- Each end of a built-up crankshaft, in a small rolling desk model, needs a piece that leads from the last crank pin back to the crank axis.
- Datum: the crank pin's axis. The crank axis is 35.1 mm away, and takes a lecturer's 3 mm axle stub or handle.
- The pin ends in a flange 8 mm across, glued to the inner face, and three 0.7 mm wires on a 2.3 mm radius, 120° apart. One wire points at the crank axis.
- The wires reach 2.8 mm past that face and must not stand out.
- Rails of the rim pass 42.5 mm from the crank axis, in the same plane.
- The spoke on that pin runs 0.5 mm from the inner face, and sweeps across the crank axis.
- Load: a push of 0.5 N at the stub.
- One pattern should serve both ends. 20 a year.

With 2.8 mm of wire to hide, 3 mm plywood is thick enough, and a laser cuts twenty a year without tools.

A 9.4 mm boss carries the 8 mm flange with a margin of 0.7 mm. It reaches 39.8 mm from the crank axis, so the rim's rails pass 2.7 mm away. From there a 5.4 mm shank runs to the axis and ends in a plain round with a 3 mm hole, which leaves 1.2 mm of wood round the stub. The hole goes right through, so the stub must be glued in flush with the inner face, or the passing spoke strikes it. The push bends the shank by only 0.5 × 35.1 = 18 N mm, about 1 MPa. A 4 mm fillet joins boss and shank.

The arm lies along the line to the crank axis, and so does one wire. Three holes are therefore symmetrical about its centreline, and it can be turned over for the other end. They are 0.75 mm and drilled in a jig, so that they meet the holes in the pin.

CAD program (CadQuery, mm):

```python
"""End arm. Leads from the outermost crank pin to a hole on the crank axis, for an axle stub or a handle."""

import cadquery as cq

THROW = 35.1                    # crank axis to crank pin
SHEET = 3
ARM_WIDE = 5.4
BOSS_D = 9.4
NECK_R = 4
AXLE_HOLE = 3
KEYS = 3
KEY_CIRCLE_R = 2.3
KEY_D = 0.7
KEY_FIT = 0.05                  # the wires slide in and are glued
KEY_HOLE = KEY_D + KEY_FIT


def bossed_bar(long, wide, bosses, thick):
    """A round-ended bar along x, with bosses blended into it."""
    bar = cq.Workplane("XY").center(long / 2, 0).slot2D(long + wide, wide).extrude(thick)
    boss = cq.Workplane("XY").pushPoints([(x, 0) for x in bosses]).circle(BOSS_D / 2).extrude(thick)
    return (
        bar.union(boss)
        .edges("|Z")
        .filter(lambda e: 1 < e.Center().x < long - 1)
        .fillet(NECK_R)
    )


arm = (
    bossed_bar(THROW, ARM_WIDE, [0], SHEET)
    .faces(">Z").workplane(origin=(0, 0, 0))
    .polarArray(KEY_CIRCLE_R, 0, 360, KEYS)
    .hole(KEY_HOLE)
    .faces(">Z").workplane(origin=(THROW, 0, 0))
    .hole(AXLE_HOLE)
)

result = arm
```
